Design the single-bladed claw of an excavator gripper. Datum: its pivot axis, x rearward, y outward, z up from the frame's middle plane.

It turns on a 40 mm pin in two bushes, 50 mm outside and 35 mm long, with flanges 7 mm thick. The frame's thrust faces lie at z = 50.15 and −53.15. A cylinder's eye, 36 mm wide, acts on a 30 mm pin at (43.1, 84.6). That pin has a 40 mm head with a flat 16 mm from its axis, and 64.1 mm between head and circlip. From this position the claw opens 28° and shuts 79.5°. When shut, the 40 mm rod's axis passes 59 mm from the pivot.

The opposite claw pivots at y = −400 and leaves a gap from z = −17 to 27 for this blade. Reach: 500 to 600 mm. Loads: 96 kN from the cylinder, 17 kN at the tip, 4.4 kN sideways at 400 mm. Mud and blows; 400 a year.

The blade must pass a 44 mm gap and still carry 17 kN at its tip. I make it 33 mm high, with a raised outer edge of 37 mm, which leaves 3.5 mm a side for rough castings. Where it leaves the root it is about 67 mm deep: 17 kN × 378 mm gives some 260 MPa. That calls for 42CrMo4, quenched and tempered to 30 HRC.

Blade, hub and lever are one sand casting with 1.5° draft from a parting at z = 5. The lever is a fork, so the cylinder pushes in its middle. A core forms the fork's room, 45 mm wide, because the shut claw's rod lies in it with 2.5 mm a side. Only the bosses at the pin are milled closer, to 37 mm for the 36 mm eye.

The hub is 89 mm high, which leaves 0.3 mm of end play with both flanges. The upper ear's seat has a flat that keeps the pin from turning.

The part in build123d (millimetres):

```python
"""Single claw."""

import functools
import math
from build123d import *

LEVER, LEVER_ANGLE = 95, 63  # pivot to rod pin, and its angle from +x
ROD_PIN_AT = (LEVER * math.cos(math.radians(LEVER_ANGLE)), LEVER * math.sin(math.radians(LEVER_ANGLE)))
DRAFT = 1.5
EDGE_R = 3
RIM_TOP = [(168, 105), (220, 91), (285, 81)]  # y, z
MID = RIM_TOP[0][1]
HEAD_SEAT_R = 6
HEAD_PLAY = 0.2
HUB_R, HUB_BOSS_D, HUB_Z = 42, 68, (-46, 43)
BUSH_D = 50
PARTING_Z = 5
ROOT_Z = (-47.5, 40)
HEEL = [(-104, 55), (-32, -27), (34, 25), (0, 73)]  # the root's flanks on their way round the hub
TWIN_INNER = [(-538, -41), (-397, 69), (-150, 86)]  # arcs through three points
TWIN_OUTER = [(-85, 132), (-336, 166), (-554, -33)]
TWIN_Z, SLOT_Z = (-40, 50), (-17, 27)
TWIN_TIP_THINNING, TWIN_TAPER_X = 5, -370
STEP_AT, STEP_ANGLE, STEP_RUN = (-95, 125), 26.5, 13  # where the blades step down to the root
SLOT_END = [(-164, 70), (-80, 142)]
SLOT_R = 6
RIB_INNER = [(-535, -40), (-397, 66), (-192, 90)]  # the gripping rib on each blade's outer face
RIB_W, RIB_H = 12, 10
SINGLE_INNER = [(-535, -44), (-394, 73), (-170, 98)]
SINGLE_OUTER = [(-85, 133), (-330, 161), (-543, -39)]
SINGLE_Z = (-11.5, 21.5)
SINGLE_ROOT = [(-77, 110, 60), (-112, 123, 90), (-166, 120, 11)]
BEAD_OUTER = [(-110, 142), (-330, 160), (-505, 28)]  # the raised outer edge of the single blade
BEAD_W, BEAD_H = 11, 2
EAR_R, EAR_Z, EAR_ROOT = 28, (22.5, 35), (-30, 92)  # the lever's fork, whose cored faces stand clear of the shut claw's rod
FORK_FLOOR = [(-80, 131, 0), (1, 74, 20), (31, 32, 20), (44, -29, 0)]  # it is cut back into the hub for the rod of the shut claw
EAR_BOSS_D, FORK_W = 46, 37
EAR_SEAT_D, EAR_SEAT_Z = 46, 32
ROD_PIN_D = 30
ROD_HEAD_FLAT = 16


def outline(corners, plane=Plane.XY):
    """A polygon whose corners (u, v, radius) are rounded."""
    wire = Wire.make_polygon([c[:2] for c in corners])
    face = Face(wire)
    for u, v, *radius in corners:
        if radius and radius[0]:
            face = face.fillet_2d(radius[0], [face.vertices().sort_by_distance((u, v, 0))[0]])
    return plane * (face if face.normal_at().Z > 0 else -face)


def sided(points, side):
    return [(u, side * v, *rest) for u, v, *rest in points]


def section(points):
    """Half the section of a turned piece, as (diameter, z, corner radius)."""
    return outline([(d / 2, *rest) for d, *rest in points], Plane.XZ)


def drilled(d, depth, mouth, way, point=140):
    """The room that a drill leaves, with its point."""
    cone = d / 2 / math.tan(math.radians(point / 2))
    room = Solid.revolve(section([(0, 0), (d, 0), (d, depth), (0, depth + (cone if point < 180 else 0))]), 360, Axis.Z)
    return Plane(origin=mouth, z_dir=way) * room


def drafted(plan, rise, angle=DRAFT):
    """A flat plan drawn up or down by rise; its walls lean in by angle."""
    level = Plane(origin=plan.center(), z_dir=(0, 0, rise))
    with BuildPart() as prism:
        extrude(plan, abs(rise), dir=level.z_dir)
        draft([f for f in prism.faces() if abs(f.normal_at().Z) < 0.5], level, angle)
    return prism.part


def brink(part, steep=0.5):
    """The edges where a part's upper and lower faces end."""
    flats = [e for f in part.faces() if abs(f.normal_at().Z) > steep for e in f.edges()]
    return ShapeList(e for e in flats if sum(e.is_same(k) for k in flats) == 1)


def inside_corners(part):
    """The sharp edges where two faces meet in a hollow."""
    borders = [(face, set(face.edges())) for face in part.faces()]

    def hollow(edge):
        normals = [face.normal_at(edge @ 0.5) for face, edges in borders if edge in edges]
        return len(normals) == 2 and normals[0].get_angle(normals[1]) > 30 and part.is_inside(edge @ 0.5 + (normals[0] - normals[1]).normalized() * 0.2)
    return [edge for edge in part.edges() if edge.length > 3 and hollow(edge)]


def cast_prism(plan, z0, z1, edge=EDGE_R):
    """A plan drawn up and down from the claws' parting, with draft and rounded edges."""
    with BuildPart() as prism:
        for z in (z0, z1):
            add(drafted(Pos(0, 0, PARTING_Z) * plan, z - PARTING_Z))
        if edge:
            fillet(brink(prism.part), edge)
    return prism.part


def head_seat_plan(d, flat):
    """Round, with a flat for that of a pin's head."""
    with BuildSketch(mode=Mode.PRIVATE) as plan:
        Circle(d / 2)
        with Locations((flat + HEAD_PLAY, 0)):
            Rectangle(d, d, align=(Align.MIN, Align.CENTER), mode=Mode.SUBTRACT)
        fillet(plan.vertices().group_by(Axis.X)[-1], HEAD_SEAT_R)
    return plan.face()


def arc_edge(points, side):
    return Edge.make_three_point_arc(*sided(points, side))


def blade_plan(inner, outer, heel, side):
    """Between two arcs, from the rounded tip back to the heel."""
    runs = [[inner[-1], *heel, outer[0]], [outer[-1], inner[0]]]
    lines = [Edge.make_line(a, b) for run in runs for a, b in zip(sided(run, side), sided(run, side)[1:])]
    plan = Face(Wire([arc_edge(inner, side), arc_edge(outer, side), *lines]))
    for corner, radius in ((inner[0], 4.5), (outer[-1], 4.5), (inner[-1], 60), (outer[0], 60), *((c, 12) for c in heel)):
        plan = plan.fillet_2d(radius, [plan.vertices().sort_by_distance(sided([corner], side)[0])[0]])
    return plan if plan.normal_at().Z > 0 else -plan


def band_plan(points, width, side):
    """A strip with round ends along one side of an arc; a positive width lies outside it."""
    arc = arc_edge(points, side)
    middle = [arc.arc_center + (Vector(p) - arc.arc_center) * (1 + width / 2 / arc.radius) for p in sided(points, side)]
    with BuildSketch(mode=Mode.PRIVATE) as band:
        SlotArc(Edge.make_three_point_arc(*middle), abs(width))
    return band.face()


def lever_plan(side):
    """The fork's ears: from the root's outer flank round the rod pin and back to the hub."""
    pin, start = Vector(ROD_PIN_AT), Vector(EAR_ROOT)
    first = math.degrees(math.atan2(start.Y - pin.Y, start.X - pin.X) - math.acos(EAR_R / (pin - start).length))
    last = LEVER_ANGLE - math.degrees(math.acos((HUB_R - 3 - EAR_R) / LEVER))
    on = lambda centre, radius, angle: tuple(centre + Vector(radius, 0).rotate(Axis.Z, angle))[:2]
    nose = [on(pin, EAR_R, a) for a in (first, LEVER_ANGLE, last)]
    run = sided([nose[-1], on(Vector(), HUB_R - 3, last), (-20, 0), EAR_ROOT, nose[0]], side)
    plan = Face(Wire([arc_edge(nose, side), *(Edge.make_line(a, b) for a, b in zip(run, run[1:]))]))
    return plan if plan.normal_at().Z > 0 else -plan


@functools.cache
def hub_and_lever(side, stock):
    with BuildPart() as hub:
        add(cast_prism(Face(Wire.make_circle(HUB_R + 1)), ROOT_Z[0] - 0.5, ROOT_Z[1] + 0.5))
        add(cast_prism(Face(Wire.make_circle(HUB_BOSS_D / 2 + 1)), 0, HUB_Z[1] + stock, edge=0))
        add(cast_prism(lever_plan(side), -EAR_Z[1], EAR_Z[1]))
        fillet(inside_corners(hub.part), 2)
    return hub.part


@functools.cache
def fork_room(side, stock):
    """The room between the fork's ears, which a core forms."""
    with BuildPart() as room:
        corners = [*FORK_FLOOR, (130, FORK_FLOOR[-1][1], 0), (130, 150, 0), (FORK_FLOOR[0][0], 150, 0)]
        extrude(outline(sided(corners, side)), EAR_Z[0], both=True)
        for up in (1, -1):
            add(drilled(EAR_BOSS_D, 10, (ROD_PIN_AT[0], side * ROD_PIN_AT[1], up * (FORK_W / 2 - stock)), (0, 0, up)), mode=Mode.SUBTRACT)
    return room.part


@functools.cache
def twin_blades():
    """The twin claw's root and blades before the slot parts them."""
    across = Vector(1, 0).rotate(Axis.Z, -STEP_ANGLE)
    steps = Plane(origin=sided([STEP_AT], -1)[0], x_dir=across.rotate(Axis.Z, -90), z_dir=-across)
    steps = steps if steps.y_dir.Z > 0 else Plane(origin=steps.origin, x_dir=steps.x_dir, z_dir=across)
    rise = [(-250, ROOT_Z[0], 0), (0, ROOT_Z[0], 12), (1.5 * STEP_RUN, TWIN_Z[0], 12), (250, TWIN_Z[0], 0), (250, TWIN_Z[1], 0), (0, TWIN_Z[1], 7), (-STEP_RUN, ROOT_Z[1], 7), (-250, ROOT_Z[1], 0)]
    tip = TWIN_OUTER[-1][0] - 10
    thin = [(tip, TWIN_Z[0] + TWIN_TIP_THINNING, 0), (TWIN_TAPER_X, TWIN_Z[0], 0), (TWIN_TAPER_X + 50, TWIN_Z[0] - 1.5, 0), (TWIN_TAPER_X + 100, ROOT_Z[0] - 1, 0), (60, ROOT_Z[0] - 1, 0)]
    thin += [(x, 2 * PARTING_Z - z, r) for x, z, r in thin[::-1]]
    with BuildPart() as blades:
        add(cast_prism(blade_plan(TWIN_INNER, TWIN_OUTER, HEEL, -1), ROOT_Z[0] - 2, TWIN_Z[1] + 2, edge=0))
        extrude(outline(rise, steps), 700, both=True, mode=Mode.INTERSECT)
        extrude(outline(thin, Plane.XZ), 300, both=True, mode=Mode.INTERSECT)
        fillet(brink(blades.part), 2.5)
        add(cast_prism(band_plan(RIB_INNER, RIB_W, -1), TWIN_Z[0] - RIB_H, TWIN_Z[1] + RIB_H))
    return blades.part


@functools.cache
def slot_room():
    """The room between the twin blades, which a core forms."""
    (x0, y0), (x1, y1) = SLOT_END
    corners = [(x0, y0), (x1, y1), (x1, 215), (-380, 215), (-590, -10), (-540, -90), (-380, 30), (x0 - 30, 50)]
    with BuildPart() as room:
        extrude(outline(sided(corners, -1), Plane.XY.offset(SLOT_Z[0])), SLOT_Z[1] - SLOT_Z[0])
        fillet(room.edges().filter_by(Plane.XY).filter_by(lambda e: (e.center() - Vector((x0 + x1) / 2, -(y0 + y1) / 2, e.center().Z)).length < 1), SLOT_R)
    return room.part


@functools.cache
def single_blade():
    with BuildPart() as blade:
        add(cast_prism(blade_plan(SINGLE_INNER, SINGLE_OUTER, [(-100, 62), (-50, 104)], 1), *SINGLE_Z, edge=2.5))
        add(cast_prism(band_plan(BEAD_OUTER, -BEAD_W, 1), SINGLE_Z[0] - BEAD_H, SINGLE_Z[1] + BEAD_H, edge=2))
        add(cast_prism(outline([(x, y, 12) for x, y in HEEL] + SINGLE_ROOT), *ROOT_Z))
        fillet(inside_corners(blade.part), EDGE_R)
    return blade.part


def claw_pattern(side, stock):
    """A claw as its pattern forms it, without the cores' rooms."""
    with BuildPart() as claw:
        add(single_blade() if side > 0 else twin_blades())
        add(hub_and_lever(side, stock))
    return claw.part


side = 1

pin = (ROD_PIN_AT[0], side * ROD_PIN_AT[1])
with BuildPart() as part:
    add(claw_pattern(side, 0))
    add(fork_room(side, 0), mode=Mode.SUBTRACT)
    if side < 0:
        add(slot_room(), mode=Mode.SUBTRACT)
    revolve(section([(0, HUB_Z[0]), (BUSH_D + 2, HUB_Z[0]), (BUSH_D, HUB_Z[0] + 1), (BUSH_D, HUB_Z[1] - 1), (BUSH_D + 2, HUB_Z[1]), (0, HUB_Z[1])]), Axis.Z, mode=Mode.SUBTRACT)
    add(drilled(HUB_BOSS_D, 5, (0, 0, HUB_Z[0]), (0, 0, -1)), mode=Mode.SUBTRACT)
    with Locations(pin):
        Hole(ROD_PIN_D / 2, MID)
    extrude(Pos(*pin, EAR_SEAT_Z) * head_seat_plan(EAR_SEAT_D, ROD_HEAD_FLAT), 5, mode=Mode.SUBTRACT)
    add(drilled(EAR_SEAT_D, 5, (*pin, -EAR_SEAT_Z), (0, 0, -1)), mode=Mode.SUBTRACT)

result = part.part
```
